This grill body carries everything else; 30,000 a year, outdoors. Origin at the centre of its lower edge, x rearward, mm.
- Four upright 28 tubes at (±134, ±182), tops at z 47, each pulled up by an M6 screw. Without them the body stands on a table.
- Heat shield: flange at z 102.4; 3.5 screws at (±159, ±100), (0, ±165).
- Hot plate, 386x430, at z 124: no contact.
- Fat drawer, x 5 to 217, 160 wide, 18 deep, on z 50, leaves rearward.
- Trim strip, inside 391x435, z -2 to 49, in front to 76; M4 at sides x ±80, z 7 and 38; rear y ±125, z 23.
- Grips: faces y ±211.5, screws x ±45, z 76.
- Hinges: faces x 194, y ±60, M4 at z 93 and 105; 7 Nm backwards in all.
- Socket, 76 wide, leaves corner (138, -157) at 38°, above z 99.
- 140 °C, fat, rain; air enters below; 130 N on the shield.

So many fixings at so many heights favour one moulding over a pressed bowl with brackets. At 140 °C that means a thermoset: compression-moulded phenolic with walls of about 3 mm or more. Slides form the side openings.

Each tube enters a socket with six narrow ribs, 28.2 mm across, that guide it above a short funnel. The sockets end 4 mm below the skirt, lower than the trim strip, so they are the feet on a table. A web joins each one to the skirt.

The shield stands on six posts. Sixteen slots in the floor let air in and rain out.

The drawer's window cuts the rear wall just below the hinges, and phenolic cracks at such corners. The fence that guides the drawer therefore rises to the rear wall in two gussets, which carry the hinges' 7 Nm past the window. A notch in one corner clears the socket.

The part in FreeCAD (millimetres):

```python
"""Tub."""

import FreeCAD as App
import Part
from FreeCAD import Vector
from math import atan, cos, pi, degrees, radians, sin, sqrt, tan

X, Y, Z = Vector(1, 0, 0), Vector(0, 1, 0), Vector(0, 0, 1)

PLAN = (183, 205, 138, 157, 33)
WORK_HEIGHT = 770
RIM_H = 16
PLATE_Z = WORK_HEIGHT - RIM_H
FALL = 1  # degrees by which the hot plate and its socket slope down to the rear; this part's floor is level
FLOOR = App.Placement(Vector(0, 0, 0), App.Rotation(Y, FALL))
FOOT_H = 21
ELEMENT_DROP = 8
SOCKET_TURN = -38
CORNER = App.Placement(Vector(PLAN[2], -PLAN[3], -ELEMENT_DROP), App.Rotation(Z, SOCKET_TURN))
SOCKET = FLOOR * CORNER
SHROUD_W = 76
SHROUD_Z = (-13, 9)
TUB_Z, TUB_H, TUB_OUT, TUB_DRAFT, SKIRT_DRAFT, TUB_WALL = 630, 122, 12.3, 2, 0.5, 3
TUB_FLOOR, TUB_MOUTH = 50, 6.6
VENT, VENT_PITCH, VENT_X = (5, 90), 16, -85
SEAT_Y, SEAT_Z, SEAT_W = 211.5, (50, 102), (166, 138)
GRIP_Z = 76
GRIP_SCREW_X = 45
SHIELD_T = 0.6
SHIELD_POSTS = [(x, y) for x in (-159, 159) for y in (-100, 100)] + [(0, -165), (0, 165)]
SHIELD_Z = PLATE_Z - FOOT_H - SHIELD_T
TRAY = (176, 150, 18, 25)
TRAY_FLANGE = 5
TRAY_X = 98
TRAY_PLAY = 0.8
FENCE_T, GUSSET_X, GUSSET_ANGLE = 3.5, 152, 52  # round the tray, and where it rises to the rear wall
BAND_Z = 628
BAND_IN = 12.5
BAND_H = 51
BAND_FRONT_H = 78
BAND_STEP = (138, 160)
BAND_STEP_R = 10
BAND_SCREW_X = 80
BAND_SCREW_ZS = (9, 40)
BAND_END_SCREW = (125, 25)
LEG_AT = (134, 182)
LEG_D = 28
LEG_PLAY = 0.2
LEG_PAD = 3
LEG_WEB, LEG_WEB_OUT = (18, 7), 17  # between a leg's socket and the tub's skirt, and its middle from the leg's axis
HINGE_Y = 60
TUB_LEAF_W = 19.4
TUB_LEAF_X = 194
TUB_LEAF_Z = 717
TUB_LEAF_L = 35
LEAF_SCREWS = (6, 18)

# Frames to draw in: the normal of XZ points to the near side, that of YZ to the rear
PLANES = {
    "XY": App.Placement(),
    "XZ": App.Placement(Vector(0, 0, 0), App.Rotation(X, 90)),
    "YZ": App.Placement(Vector(0, 0, 0), App.Rotation(Vector(1, 1, 1), 120)),
}


def slope(angle):
    return tan(radians(angle))


def turned(angle, at=(0, 0, 0)):
    """A placement turned about the vertical."""
    return App.Placement(Vector(*at), App.Rotation(Z, angle))


def moved(shape, placement):
    shape = shape.copy()
    shape.Placement = placement * shape.Placement
    return shape


def edges_at(shape, z):
    """The edges that lie level at a height."""
    return [e for e in shape.Edges if all(abs(v.Z - z) < 1e-5 for v in e.Vertexes)]


def side_arcs(plan):
    """Half angle (in radians) and radius of the front arc and of the side arc of a plan."""
    a, b, cx, cy, r = plan
    front, side = 2 * atan((a - r - cx) / cy), 2 * atan((b - r - cy) / cx)
    return (front, cy / sin(front) + r), (side, cx / sin(side) + r)


def cushion(plan, out=0, z=0):
    """Four shallow arcs and four round corners, so far outside the plan."""
    a, b, cx, cy, r = plan
    (front, _), (side, _) = side_arcs(plan)
    (px, py), (mx, my), (qx, qy) = (
        (cx + (r + out) * cos(t), cy + (r + out) * sin(t)) for t in (front, pi / 4, pi / 2 - side)
    )
    points = [
        Vector(x, y, z)
        for x, y in (
            (px, -py), (a + out, 0),
            (px, py), (mx, my),
            (qx, qy), (0, b + out),
            (-qx, qy), (-mx, my),
            (-px, py), (-a - out, 0),
            (-px, -py), (-mx, -my),
            (-qx, -qy), (0, -b - out),
            (qx, -qy), (mx, -my),
            (px, -py),
        )
    ]
    return Part.Wire([Part.Arc(*points[i:i + 3]).toShape() for i in range(0, 16, 2)])


def drafted_cushion(out, start, end, draft):
    """A cushion from start to end, which narrows on its way."""
    less = abs(end - start) * slope(draft)
    return Part.makeLoft([cushion(PLAN, out, start), cushion(PLAN, out - less, end)], True, True)


def rounded(corners, radii, z=0, less=0):
    """A polygon with a radius at each corner (0 leaves it sharp), drawn in on all sides by less."""
    corners = [Vector(x, y, z) for x, y in corners]
    stops = []
    for i, (corner, radius) in enumerate(zip(corners, radii)):
        back = (corners[i - 1] - corner).normalize()
        onward = (corners[(i + 1) % len(corners)] - corner).normalize()
        middle = (back + onward).normalize()
        half = back.getAngle(onward) / 2
        point = corner + middle * (less / sin(half))
        if radius:
            r = radius - less
            reach = r / tan(half)
            stops.append([point + back * reach, point + middle * (r / sin(half) - r), point + onward * reach])
        else:
            stops.append([point])
    edges = []
    for i, stop in enumerate(stops):
        edges.append(Part.LineSegment(stops[i - 1][-1], stop[0]).toShape())
        if len(stop) == 3:
            edges.append(Part.Arc(*stop).toShape())
    return Part.Wire(edges)


def oblong(length, width, radius=0, at=(0, 0)):
    """Corners and radii of a rectangle about a point."""
    (x, y), l, w = at, length / 2, width / 2
    return [(x - l, y - w), (x + l, y - w), (x + l, y + w), (x - l, y + w)], [radius] * 4


def drafted(outline, start, end, draft, plane="XY"):
    """A prism from start to end along the plane's normal, which narrows on its way."""
    less = abs(end - start) * slope(draft)
    prism = Part.makeLoft([rounded(*outline, start), rounded(*outline, end, less)], True, True)
    return moved(prism, PLANES[plane])


def peg(at, d, start, end, draft=1, plane="XY"):
    """A round boss or core pin, d across at its start."""
    length = abs(end - start)
    cone = Part.makeCone(
        d / 2, d / 2 - length * slope(draft), length, Vector(at[0], at[1], start), Vector(0, 0, end - start)
    )
    return moved(cone, PLANES[plane])


SIDES = (turned(0), turned(180))
LEGS = [
    turned(turn, (sx * LEG_AT[0], sy * LEG_AT[1], 0))
    for sx, sy, turn in ((1, 1, 45), (-1, 1, 135), (-1, -1, 225), (1, -1, 315))
]
SEAT_IN = SEAT_Y - TUB_WALL
PAD_IN = PLAN[0] + TUB_MOUTH - 4


def band_inside(half, radius, offset):
    """How far out the band's inside lies, at an offset from the middle of a side."""
    return sqrt((radius + BAND_IN) ** 2 - offset**2) - (radius - half)


def band_reach(less=0):
    """All that lies below the band's upper edge, which steps up along the front."""
    (narrow, wide), far, low, high = BAND_STEP, 300, BAND_H - less, BAND_FRONT_H - less
    narrow, wide = narrow - less, wide - less
    outline = rounded(
        [(-far, 0), (far, 0), (far, low), (wide, low), (narrow, high), (-narrow, high), (-wide, low), (-far, low)],
        [0, 0, 0, BAND_STEP_R, BAND_STEP_R, BAND_STEP_R, BAND_STEP_R, 0],
    )
    front = moved(Part.Face(outline).extrude(Vector(0, 0, -far)), PLANES["YZ"])
    return front.fuse(Part.makeBox(far, 2 * far, low, Vector(0, -far, 0))).removeSplitter()


def seat_outline():
    (low, high), (wide, narrow) = SEAT_Z, SEAT_W
    corners = [(-wide / 2, low), (wide / 2, low), (narrow / 2, high), (-narrow / 2, high)]
    return corners, [2, 2, 8, 8]


TRAY_ROOM = (TRAY[1] + 2 * (TRAY_FLANGE + TRAY_PLAY), TRAY[2] + 2)  # width and height


def tub_holes():
    """Cores through the wall: on the near side (the far one is alike), and at the rear, with the drip tray's window."""
    (_, rear_r), (_, side_r) = side_arcs(PLAN)
    end_y, end_z = BAND_END_SCREW
    near = [peg((x, GRIP_Z), 4.7, SEAT_Y + 1, SEAT_IN - 2, 0.5, "XZ") for x in (-GRIP_SCREW_X, GRIP_SCREW_X)]
    out = band_inside(PLAN[1], side_r, BAND_SCREW_X)
    near += [
        peg((x * 0.998, z + BAND_Z - TUB_Z), 5.3, out + 2, out - 7, 0.5, "XZ")
        for x in (-BAND_SCREW_X, BAND_SCREW_X)
        for z in BAND_SCREW_ZS
    ]
    rear = [
        peg((y, TUB_LEAF_Z - TUB_Z + z), 4.7, TUB_LEAF_X + 1, PAD_IN - 2, 0.5, "YZ")
        for y in (-HINGE_Y, HINGE_Y)
        for z in LEAF_SCREWS
    ]
    out = band_inside(PLAN[0], rear_r, end_y)
    rear += [peg((y * 0.998, end_z + BAND_Z - TUB_Z), 5.3, out + 2, out - 7, 0.5, "YZ") for y in (-end_y, end_y)]
    window = oblong(TRAY_ROOM[0] + 2, TRAY_ROOM[1] + 2, 0.5, (0, TUB_FLOOR + TRAY_ROOM[1] / 2 + 0.4))
    return near, [*rear, drafted(window, PLAN[0] + 15, PLAN[0] - 4, 0.5, "YZ")]


def leg_core(top):
    """A socket's bore. Six narrow ribs without draft hold the leg all the way up, and a funnel leads it in."""
    rib = Part.makeBox(2, 2, 2 * top, Vector((LEG_D + LEG_PLAY) / 2, -1, -top))
    ribs = [moved(rib, turned(60 * i)) for i in range(6)]
    bore = peg((0, 0), LEG_D + 2, -4, top, 0.5).cut(ribs)
    return bore.fuse(peg((0, 0), LEG_D + 4.5, -4, 4, 20))


def make_tub():
    under, leaf, shoulder = TUB_FLOOR - TUB_WALL, TUB_LEAF_Z - TUB_Z, BAND_Z + BAND_H - TUB_Z - 1
    near_holes, rear_holes = tub_holes()
    (wide, high), stop = TRAY_ROOM, TRAY_X - TRAY[0] / 2 - TRAY_FLANGE - 0.15

    # the band is screwed down on these
    strips = [Part.makeBox(14, 600, under, Vector(x - 7, -300, 0)) for x in (-BAND_SCREW_X, BAND_SCREW_X)]
    strips += [Part.makeBox(300, 14, under, Vector(0, y - 7, 0)) for y in (-BAND_END_SCREW[0], BAND_END_SCREW[0])]
    strips = strips[0].multiFuse(strips[1:]).removeSplitter()
    lands = Part.Face(cushion(PLAN, BAND_IN)).extrude(Vector(0, 0, under)).common(strips)

    # with flats for the screws of grips and hinges, and a fence that guides and stops the drip tray
    bowl = drafted_cushion(TUB_MOUTH, TUB_H, TUB_FLOOR, 1)
    bowl = bowl.makeFillet(4, edges_at(bowl, TUB_FLOOR))
    flat = drafted(oblong(SEAT_W[0], 10, 0, (0, SEAT_IN + 4.75)), TUB_FLOOR, TUB_H, 0.5)
    bowl = bowl.cut([moved(flat, side) for side in SIDES])
    bowl = bowl.cut(
        [drafted(oblong(10, 18, 0, (PAD_IN + 5, y)), TUB_FLOOR, TUB_H, 0.5) for y in (-HINGE_Y, HINGE_Y)]
    )
    fence = drafted(oblong(200, wide + 2 * FENCE_T, 4, (stop + 100 - FENCE_T, 0)), TUB_FLOOR, TUB_FLOOR + high, 1)
    room = drafted(oblong(220, wide, 1, (stop + 110, 0)), TUB_FLOOR + high, TUB_FLOOR, 1)
    bowl = bowl.cut(fence.cut(room))
    # Two gussets on the fence carry the hinges' load past the corners of the tray's window
    crest = FENCE_T - high * slope(1)
    y = -2 * crest
    wedge = Part.makePolygon(
        [Vector(0, y, 0), Vector(100, y, 0), Vector(100, y, 100 * slope(GUSSET_ANGLE)), Vector(0, y, 0)]
    )
    wedge = Part.Face(wedge).extrude(Vector(0, 4 * crest, 0))
    gusset = drafted(oblong(100, crest), 0, TUB_H - TUB_FLOOR - high, 0.5).common(wedge)
    for side in (-1, 1):
        bowl = bowl.cut(gusset.translated(Vector(GUSSET_X, side * (wide + crest) / 2, TUB_FLOOR + high)))

    # The skirt is nearly upright, so that the band lies close on it
    skirt = drafted_cushion(TUB_OUT, 0, BAND_FRONT_H, SKIRT_DRAFT).common(band_reach(BAND_H - shoulder))
    upper = drafted_cushion(TUB_OUT - shoulder * slope(SKIRT_DRAFT), shoulder, TUB_H, TUB_DRAFT)
    upper = upper.makeChamfer(0.8, edges_at(upper, TUB_H))
    tub = skirt.fuse(upper).fuse(lands)
    # pads for the hinges
    tub = tub.fuse(
        [
            drafted(
                oblong(TUB_LEAF_W + 4, TUB_LEAF_L - 2, 2, (y, leaf + TUB_LEAF_L / 2 - 2)),
                TUB_LEAF_X - 8, TUB_LEAF_X, 3, "YZ",
            )
            for y in (-HINGE_Y, HINGE_Y)
        ]
    )
    tub = tub.cut(bowl).cut(drafted_cushion(TUB_OUT - TUB_WALL, 0, under, 1))
    seat = drafted(seat_outline(), SEAT_Y + 8, SEAT_Y, 5, "XZ")
    tub = tub.cut([moved(seat, side) for side in SIDES])
    tub = tub.cut([moved(hole, side) for side in SIDES for hole in near_holes])
    tub = tub.cut(rear_holes)
    # The socket lies just clear of this notch, which takes a downward push on it
    notch = drafted(oblong(80, SHROUD_W + 5, 0, (30, 0)), 15, SHROUD_Z[0] - 1, 2)
    tub = tub.cut(moved(notch, turned(0, (0, 0, PLATE_Z - TUB_Z)) * SOCKET))
    # air in, rain out
    vent = drafted(oblong(*VENT, 2), TUB_FLOOR, under, 2)
    tub = tub.cut(
        [
            vent.translated(Vector(VENT_X + (i - 3.5) * VENT_PITCH, side * (VENT[1] + 20) / 2, 0))
            for i in range(8)
            for side in (-1, 1)
        ]
    )
    # A web, square to the skirt, joins each leg's socket to it from top to bottom
    web_turn = degrees(atan(LEG_AT[0] / (LEG_AT[1] - PLAN[1] + side_arcs(PLAN)[1][1])))
    web = drafted(oblong(*LEG_WEB, 0, (0, LEG_WEB_OUT)), under, 0, 1)
    tub = tub.fuse(
        [
            moved(web, side * turned(-k * web_turn, (k * LEG_AT[0], LEG_AT[1], 0)))
            for side in SIDES
            for k in (-1, 1)
        ]
    )
    # Sockets for the legs, which are the feet on a table, and posts for the shield
    rib = drafted(oblong(16, 3, 0, (-LEG_D / 2 - 9, 0)), under, 25, 1)
    sockets = [peg((0, 0), LEG_D + 10, under, -4), peg((0, 0), LEG_D + 4, TUB_FLOOR, TUB_FLOOR + LEG_PAD, 20)]
    ribs = [moved(rib, turned(turn)) for turn in (-45, 45)]
    cores = [leg_core(under), peg((0, 0), 6.8, TUB_FLOOR + LEG_PAD, under)]
    tub = tub.fuse([moved(socket, leg) for leg in LEGS for socket in sockets])
    tub = tub.fuse([moved(r, leg) for leg in LEGS for r in ribs])
    tub = tub.cut([moved(core, leg) for leg in LEGS for core in cores])
    top = SHIELD_Z - TUB_Z
    tub = tub.fuse([peg(at, 12, TUB_FLOOR, top) for at in SHIELD_POSTS])
    return tub.cut([peg(at, 3.1, top, top - 11, 0.5) for at in SHIELD_POSTS]).removeSplitter()


result = make_tub()
Part.show(result)
```
